- Steadies the rear end of a cable tube in the middle of a robot joint, above a round circuit board.
- Datum: the tube's axis.
- It holds a ball bearing of 24 mm outside diameter, 4 mm wide.
- Support: three standoffs with M3 threads on a 52 mm circle, at 0°, 120° and 240°.
- An encoder ring, 35 mm in diameter, turns 0.5 mm below the support plane; nothing may reach down to it.
- Board plugs stand 24 mm from the axis at 60°, 152°, 208° and 300°. Their leads rise past this part.
- The board is 60 mm across; stay within that.
- Load: only the tug of cables as the joint turns.
- 300 a year.

Leads must rise past it on all sides, so a full disc is out. A hub with three arms uses the standoffs that are there and leaves the gaps where the plugs stand.

The load is small, so 2 mm aluminium sheet, cut by laser, is enough. The hub is 32 mm across, which leaves 4 mm round the bearing. The arms are 7 mm wide and end 29.5 mm from the axis, just inside the board's edge. The flat underside keeps the 0.5 mm to the encoder ring.

A laser-cut hole isn't round enough for a bearing, so the bore is reamed to 24.03 mm and the bearing is glued in. Half its width stands proud, away from the ring. The screw holes are 3.4 mm for M3. That play lets the spider centre itself on the tube before it is tightened.

The part in build123d (millimetres):

```python
"""Tube spider large. Stands over the board on its three spacers, and holds the tube's bearing 0.5 behind the output's encoder ring."""

import functools
from types import SimpleNamespace as Sizes
from build123d import *

CLEAR = {3: 3.4, 4: 4.5, 5: 5.5, 6: 6.6, 8: 9, 10: 11, 12: 13.5}
RACE_PLAY = 0.03
PLUG_GROOVE = (2.6, 1.5)
SPLINE_RECESS = 2.2
RING_GAP = 1.3
BOARD_T = 1.6
BOARD_PCD = 52
SPACER = 8
WINDING_HEAD = 4
SHIELD_PILOT = 2
STATOR_GAP = 1
TUBE_BEARING_W = 4
SPIDER_ARM = 7
SPIDER_T = 2


def cartridge(**given):
    """A joint cartridge's sizes, with the depth of each face behind the seam."""
    j = Sizes(**given)
    j.race_0 = j.mouth - 1
    j.race_1 = j.race_0 + j.race_w
    j.race_mid = (j.race_d + j.race_od) / 2
    j.cup_0 = j.race_1 + j.disc_t
    j.cup_1 = j.cup_0 + j.cup_l
    j.spline_0 = j.cup_1 - j.spline_w
    j.seal_1 = j.cup_1 + SPLINE_RECESS + j.seal_w
    j.shield_1 = j.seal_1 + 0.8
    j.hub_1 = j.shield_1 + j.ball_w
    j.housing_0 = j.shield_1 - j.shield_relief
    j.stator_0 = j.housing_0 + SHIELD_PILOT + STATOR_GAP
    j.stator_1 = j.stator_0 + j.stack + 2 * WINDING_HEAD
    j.wall_0 = j.stator_1 + STATOR_GAP
    j.wall_1 = j.wall_0 + j.ball_w + 2
    j.brake_1 = j.wall_1 + j.brake_l
    j.board_0 = j.brake_1 + SPACER
    j.ring_0 = j.board_0 + BOARD_T + RING_GAP
    j.spider_0 = j.board_0 + BOARD_T + SPACER
    j.end = j.spider_0 + TUBE_BEARING_W
    j.half = 180 / j.count
    j.lead_r = (j.stator_od + j.stator_id) / 4 + 1
    j.socket_r = j.motor_od / 2 - j.socket_flat
    j.case_groove = j.row - j.radial[0] / 2 - 3
    j.groove_root = j.plug - 2 * PLUG_GROOVE[1]
    j.window_r = (j.seal_d + 1 + j.window) / 2
    return j


HEAVY = dict(frame="large", mouth=6.5, spigot=22, rim=9, flange_row=12.5, radial=(6, 14), pin_l=12, count=8, window=8, disc_t=5, plate_t=5, pilot=24,
             ball="6805", ball_d=25, ball_od=37, ball_w=7, shaft_end=24, shaft_mid=28, shaft_bore=20, shaft_seal=32, tube_d=18, seal_w=4, shield_relief=2,
             brake_l=15, brake_screw=(4, 16), brake_hub=30, socket=(10, 16, -7.5), tube_bearing=24, seam_plug=30)
SIZE_40 = cartridge(**HEAVY, size=40, ratio=160, d=150, plug=138, row=27, race_d=90, race_od=115, race_w=13, seal_d=98, seal_od=106, cap_pcd=126, cap_screw=(5, 16),
                    web=8.5, spoke=4, clamp_pcd=76, clamp_screw=(8, 30), relief=111, gear_bore=108, cup_d=103, cup_l=40, boss_d=64, boss_t=5, boss_pcd=48, boss_screw=(10, 20),
                    spline_od=135, spline_w=20, spline_pcd=120, spline_screw=(6, 45), motor_flange=132, motor_od=108, stator_od=104, stator_id=75, stack=30,
                    rotor_rim=62, socket_flat=3, brake_od=80, brake_disc=56, brake_pcd=68, dowel=(8, 20))  # J1, J2


def outline(*points, plane=Plane.XZ):
    with BuildSketch(plane) as sketch:
        Polygon(*points, align=None)
    return sketch.sketch


@functools.cache
def turned(*points):
    with BuildPart() as part:
        revolve(outline(*points), Axis.Z)
    return part.part


def drill(d, depth):
    """Cuts a plain hole from each current location, down its z."""
    add(turned((0, 1), (d / 2, 1), (d / 2, -depth), (0, -depth)), mode=Mode.SUBTRACT)


def circle_of(pcd, count, z, start=0, facing=1):
    """Places on a bolt circle; facing -1 turns them to look down."""
    return [Rot(0, 0, start + 360 * k / count) * Pos(pcd / 2, 0, z) * Rot(0 if facing > 0 else 180, 0, 0) for k in range(count)]


j = SIZE_40

with BuildPart() as part:
    with BuildSketch():
        Circle(j.tube_bearing / 2 + 4)
        with PolarLocations(BOARD_PCD / 4, 3):
            SlotCenterToCenter(BOARD_PCD / 2, SPIDER_ARM)
    extrude(amount=SPIDER_T)
    with Locations((0, 0, SPIDER_T)):
        drill(j.tube_bearing + RACE_PLAY, SPIDER_T + 1)
    with Locations(*circle_of(BOARD_PCD, 3, SPIDER_T)):
        drill(CLEAR[3], SPIDER_T + 1)

result = part.part
```
